- Pivot of a cabinet door hinge. The door turns on it through 211 degrees.
- Measured from the top of the hinge: fixed knuckle 0 to 9.25 mm, door knuckle 9.5 to 28.5, fixed knuckle 28.75 to 38. All have a 6.1 mm bore and are 12.2 mm across.
- The knuckles rest on each other and carry the door's weight.
- Worst side load: a 30 N push on the open door, 457 mm out, shared by two hinges and held by a stop 22 mm from the axis. 30 x 457 / 2 / 22 = 310 N on the door knuckle.
- It must stay captive and turn freely. The hinge is never taken apart, and both its ends are open to tools before it goes on the cabinet.
- It carries the door fittings' ground connection.
- -20 to 60 °C, wiped with water and alcohol.
- Four hinges a cabinet: 4,000 pins a year.

At 4,000 a year, with a hinge that is never dismantled, a headed pin closed at its other end needs no clip or thread. I cold-head it from stainless 304 wire, which conducts and needs no plating. The second head is spun over once the leaves are on.

**Diameter, 6 mm:** it runs in the 6.1 mm bores with 0.1 mm of play. The 310 N is spread along the middle knuckle and carried by the two outer ones: 155 N x (14.4 - 4.75) mm = 1,500 N mm. On 6 mm that is 71 MPa. A 4 mm pin would see about 240 MPa, over the yield of about 205.

**Length, 38.25 mm between the heads:** the knuckles stack to 38 mm, so 0.25 mm of end play is left and the spun head does not clamp the hinge.

**Heads, 8.5 x 1.8 mm:** they overlap the bore by 1.2 mm all round and stay inside the knuckle's 12.2 mm. Each takes 1.8 x (8.5 / 6)² = 3.6 mm of wire, 0.6 of its diameter, which upsets easily.

The part in build123d (millimetres):

```python
"""Hinge pin. Headed at the top; the lower end is spun over to a depth stop once the leaves are on, so that it is captive and turns in both."""

from build123d import *

LEAF_H = 38
PIN_D, PIN_HEAD_D, PIN_HEAD_H = 6, 8.5, 1.8
KNUCKLE_PLAY = 0.25
PIN_L = LEAF_H + KNUCKLE_PLAY  # between its heads
LOW = (Align.CENTER, Align.CENTER, Align.MIN)
HIGH = (Align.CENTER, Align.CENTER, Align.MAX)
staked = True

with BuildPart() as p:
    Cylinder(PIN_HEAD_D / 2, PIN_HEAD_H, align=LOW)
    Cylinder(PIN_D / 2, PIN_L, align=HIGH)
    with Locations((0, 0, -PIN_L)):
        d = PIN_HEAD_D if staked else PIN_D
        Cylinder(d / 2, PIN_HEAD_H * (PIN_HEAD_D / d) ** 2, align=HIGH)

result = p.part
```
